- The root of a robot thumb: it swings through 75° on an upright shaft and carries the thumb's bending joint.
- Datum: shaft axis, and height 0 at the shaft's collar; X points towards the thumb.
- Shaft: 6 mm, with a retaining cap at height 13.1, running in two bought bushes 6 × 8 × 4.
- Swing drive: rod eye 2.5 mm thick at height 9, on a 2.02 mm pin 8.4 mm from the axis at 157° from X; 150 N at most. The pin runs on down to a spring at height 1.6.
- Thumb: two plates, 13 mm between them, on a 3.02 mm sleeve across X at X 10.5, height 1.5.
- Two links, 5.6 to 6.4 mm each side of the middle, on a like sleeve at X 6.6, height 8.7; together 165 N.
- Return spring round the lower sleeve: 5.4 mm across, 7.8 long; one leg needs a stop.
- The thumb's load tips the block with 1.45 N m.
- 1,000 a year.

Four pivots in two directions crowd round one shaft, so the block is milled from solid 7075-T6 and hard anodised. Both bushes share one 8 mm bore, and the pivots are reamed in a jig.

The hub is 10 mm across and 13 mm high. With a bush at each end, their centres are 9 mm apart, so the tipping load is 1,450 / 9 = 161 N on each. The drive adds up to 117 N on the upper one: 278 / (6 × 4) = 12 MPa at most.

The body is 11 mm wide, which lets the links pass 0.1 mm outside it. Round the lower pivot, bosses widen it to 12.9 mm and locate the thumb's plates with 0.05 mm each side. A slot of 8.1 mm between them houses the return spring, whose leg rests on the slot's floor. Both cross holes are 3.05 mm, so the sleeves slide out and the thumb comes off whole.

The crank arm has a 2.7 mm slot for the rod's eye, with 2.65 mm of metal above and 3.85 mm below. The hub's side is closed between the bushes: nothing has to pass there, and an opening in its 1 mm wall would let grit in to the shaft and the bushes.

The model, in CadQuery:

```python
"""Swing block. The shaft's axis is Z, and height 0, at the shaft's collar, is z = 57."""

import math
import cadquery as cq

PIN = 2
SLEEVE_RUN = 3.05
SLOT = 2.7
EYE_R = 2.1
SWING_CRANK = (8.4, 157)
SWING_SLOT = 172
SWING_ROD_Z = 66
HUB_D, HUB_Z, CRANK_Z, BLOCK_W, BLOCK_EYE_R = 10, (57, 70), (60.8, 70), 11, 3
ROOT_W, ROOT_SLOT_W, ROOT_SLOT_FLOOR = 12.9, 8.1, (3.2, 110)  # over the block's thrust bosses; its slot for the spring
BUSH_D = 8
BEND_AT = (10.5, 58.5)
BEND_OPEN = 38.5
LONG_LINK_ROOT = (8.2, 80)


def polar(radius, angle, about=(0, 0)):
    return about[0] + radius * math.cos(math.radians(angle)), about[1] + radius * math.sin(math.radians(angle))


BLOCK_LINK_AT = polar(LONG_LINK_ROOT[0], LONG_LINK_ROOT[1] + BEND_OPEN, BEND_AT)
floor_angle = BEND_OPEN + ROOT_SLOT_FLOOR[1]
floor_x, floor_z = polar(ROOT_SLOT_FLOOR[0], floor_angle, BEND_AT)
along_x, along_z = polar(1, floor_angle)
ROOT_SLOT = cq.Plane(origin=(floor_x, 0, floor_z), xDir=(along_x, 0, along_z), normal=(0, -1, 0))


def lobes(workplane, *circles):
    """The outline of a band laid anticlockwise round circles (x, y, r); a negative r is a hollow, 0 a corner."""
    lines = []
    for (x0, y0, r0), (x1, y1, r1) in zip(circles, circles[1:] + circles[:1]):
        out = math.degrees(math.atan2(y1 - y0, x1 - x0) - math.acos((r0 - r1) / math.hypot(x1 - x0, y1 - y0)))
        lines.append((polar(r0, out, (x0, y0)), polar(r1, out, (x1, y1)), out))
    band = workplane.moveTo(*lines[-1][1])
    for (x, y, r), before, after in zip(circles, lines[-1:] + lines, lines):
        if r:
            turn = (after[2] - before[2]) % 360 - (360 if r < 0 else 0)
            band = band.threePointArc(polar(r, before[2] + turn / 2, (x, y)), after[0])
        band = band.lineTo(*after[1])
    return band.close()


(low, high), half = HUB_Z, BLOCK_W / 2
crank = polar(*SWING_CRANK)

block = lobes(
    cq.Workplane("XY", origin=(0, 0, low - 5)),
    (0, 0, HUB_D / 2), (3, -half, 0), (16, -half, 0), (16, half, 0), (3, half, 0),
).extrude(high - low + 5)
side = lobes(
    cq.Workplane("XZ", origin=(0, 10, 0)),
    (-HUB_D, low, 0), (5, low - 3.2, -3.2), (*BEND_AT, BLOCK_EYE_R),
    (*BLOCK_LINK_AT, BLOCK_EYE_R), (HUB_D / 2, high, 0), (-HUB_D, high, 0),
).extrude(20)
block = block.intersect(side)

bosses = cq.Workplane("XZ").center(*BEND_AT).cylinder(ROOT_W, BLOCK_EYE_R)
root_slot = cq.Workplane(ROOT_SLOT).center(-5, 0).box(10, 24, ROOT_SLOT_W)
block = block.union(bosses, clean=False).cut(root_slot)

arm = lobes(
    cq.Workplane("XY", origin=(0, 0, CRANK_Z[0])), (0, 0, EYE_R), (*crank, EYE_R)
).extrude(CRANK_Z[1] - CRANK_Z[0])
rod_slot = (
    cq.Workplane("XY")
    .box(10, 10, SLOT)
    .translate((HUB_D / 2 + 5, 0, SWING_ROD_Z))
    .rotate((0, 0, 0), (0, 0, 1), SWING_SLOT)
)
block = block.union(arm).cut(rod_slot)

bush = cq.Workplane("XY").circle(BUSH_D / 2).extrude(high + 5)
pin = cq.Workplane("XY").moveTo(*crank).circle(PIN / 2).extrude(high + 5)
# both sleeves slide out, so that the thumb comes off whole
sleeves = (
    cq.Workplane("XZ", origin=(0, ROOT_W, 0))
    .pushPoints([BEND_AT, BLOCK_LINK_AT])
    .circle(SLEEVE_RUN / 2)
    .extrude(2 * ROOT_W)
)
result = block.cut(bush).cut(pin).cut(sleeves)
```
